This is the upright wall of a vacuum cleaner's tank. Heights are from its foot, radii from its vertical axis.

- Top edge at 240 mm: carries a lid whose groove leaves radii 145.5 to 152 mm free.
- Bottom: a dished sheet, 293 mm across, is joined inside, 1 to 12 mm up.
- Foot: stands in a ring of 149.7 mm radius. Four catches reach in to 147.1 mm radius, 4.3 mm up, and must hold it.
- Front: a hose connection centred 184 mm up needs a 53 mm opening and four 3.5 mm screws on a 45 mm square.
- Left and right: a latch each, on three 3.5 mm screws 16 mm apart, 206.5 mm up. Its flat bearing face is 145.2 mm from the axis. It pulls up with 75 N, 28 mm outside that face.
- Suction of 18 kPa, 1,220 N down on the top edge, water at 60 °C.
- Volume 15 L, from the dished bottom to the top edge.
- 100,000 a year.

Suction is the main load: the wall must not buckle at 18 kPa, even with hot water inside. Stainless 304, 0.5 mm thick at 147 mm radius, buckles at about 73 kPa and doesn't soften at 60 °C. A round bead, 19 mm wide and 4 mm proud, stiffens the middle.

The blank is punched flat, rolled and seam welded. Bead and edges are then rolled in, so every feature keeps one sheet thickness.

- The top edge curls outward into a 5 mm roll. It stiffens the edge, gives the lid a smooth seat and hides the cut edge.
- The foot turns out into a hem 4 mm high, reaching 149 mm radius. The catches get 1.9 mm over it.
- At each latch a flat is pressed 1.8 mm in, about 46 mm wide, so all three screws pull on a plane and not on a curve.
- The inlet's screw holes are 4 mm and leave 3.3 mm of sheet to the 53 mm opening.

The model, in CadQuery:

```python
"""Tank shell."""

from math import radians, sqrt, tan
import cadquery as cq

WALL = 2.5
SMALL_CLEAR = 4
BASE_Z = 43
SEAT_Z = 41.5
TANK_Z, TANK_R, TANK_H, BEAD_Z, BEAD_W, BEAD_OUT = BASE_Z + SEAT_Z, 147, 240, 102, 19, 4
SHEET = 0.5
RIM_D = 5
HEM_D = 2.5
HEM_H = 4
TANK_IN = TANK_R - SHEET
INLET_Z = 184
INLET_PITCH = 45
INLET_HOLE = 53
DECK = TANK_Z + TANK_H + WALL
LATCH_W = 82
LATCH_SEAT_X = 145.2
LATCH_SCREW_Z = -36
LATCH_PITCH = 16
LATCH_Z = DECK - TANK_Z + LATCH_SCREW_Z


def tank_holes():
    inlet = cq.Workplane("XZ", origin=(0, -TANK_R, INLET_Z))
    hole = inlet.circle(INLET_HOLE / 2).extrude(5, both=True)
    inlet_screws = (
        inlet.rarray(INLET_PITCH, INLET_PITCH, 2, 2)
        .circle(SMALL_CLEAR / 2)
        .extrude(5, both=True)
    )
    latch_screws = (
        cq.Workplane("YZ", origin=(0, 0, LATCH_Z))
        .rarray(LATCH_PITCH, 1, 3, 1)
        .circle(SMALL_CLEAR / 2)
        .extrude(TANK_R + 5, both=True)
    )
    return hole.union(inlet_screws).union(latch_screws)


def latch_seats(grow=0):
    """The flats pressed into the tank's wall, on which the latches and their screws bear."""
    half = 4.5 + grow * tan(radians(22.5))
    seat = (
        cq.Workplane("XZ", origin=(LATCH_SEAT_X - grow, 0, LATCH_Z))
        .polyline([(0, -half), (5, -half - 5), (5, half + 5), (0, half)])
        .close()
        .extrude(LATCH_W, both=True)
    )
    return seat.union(seat.rotate((0, 0, 0), (0, 0, 1), 180))


# The bead's arc and the small fillets that lead into it
bead_r = ((BEAD_W / 2) ** 2 + BEAD_OUT**2) / (2 * BEAD_OUT)
bead_x = TANK_IN + BEAD_OUT - bead_r
reach = bead_r + 2 * SHEET
run = TANK_IN + 2 * SHEET - bead_x
rise = sqrt(reach**2 - run**2)
in_x, in_z = bead_x + run * bead_r / reach, rise * bead_r / reach
out_x, out_z = bead_x + run * (bead_r + SHEET) / reach, rise * (bead_r + SHEET) / reach

rim_x, rim_z = TANK_IN + RIM_D / 2, TANK_H - RIM_D / 2

shell = (
    cq.Workplane("YZ")
    # inner skin, from the hem up
    .moveTo(TANK_IN + HEM_D, HEM_H)
    .lineTo(TANK_IN + HEM_D, HEM_D / 2)
    .threePointArc((TANK_IN + HEM_D / 2, 0), (TANK_IN, HEM_D / 2))
    .lineTo(TANK_IN, BEAD_Z - rise)
    .tangentArcPoint((in_x, BEAD_Z - in_z), relative=False)
    .threePointArc((TANK_IN + BEAD_OUT, BEAD_Z), (in_x, BEAD_Z + in_z))
    .tangentArcPoint((TANK_IN, BEAD_Z + rise), relative=False)
    .lineTo(TANK_IN, rim_z)
    .threePointArc((TANK_IN + RIM_D, rim_z), (rim_x, TANK_H - RIM_D))  # curled rim
    # outer skin, back down to the hem
    .lineTo(rim_x, TANK_H - RIM_D + SHEET)
    .threePointArc((TANK_IN + RIM_D - SHEET, rim_z), (TANK_R, rim_z))
    .lineTo(TANK_R, BEAD_Z + rise)
    .tangentArcPoint((out_x, BEAD_Z + out_z), relative=False)
    .threePointArc((TANK_R + BEAD_OUT, BEAD_Z), (out_x, BEAD_Z - out_z))
    .tangentArcPoint((TANK_R, BEAD_Z - rise), relative=False)
    .lineTo(TANK_R, HEM_D / 2)
    .threePointArc((TANK_IN + HEM_D / 2, SHEET), (TANK_IN + HEM_D - SHEET, HEM_D / 2))
    .lineTo(TANK_IN + HEM_D - SHEET, HEM_H)
    .close()
    .revolve(360, (0, 0), (0, 1))
)

# The seats' sheet ends within the thickness of the wall
inside = cq.Workplane("XY").circle(TANK_R - SHEET / 2).extrude(TANK_H)
shell = shell.union(latch_seats(SHEET).intersect(inside)).cut(latch_seats())
shell = shell.cut(tank_holes())

result = shell
```
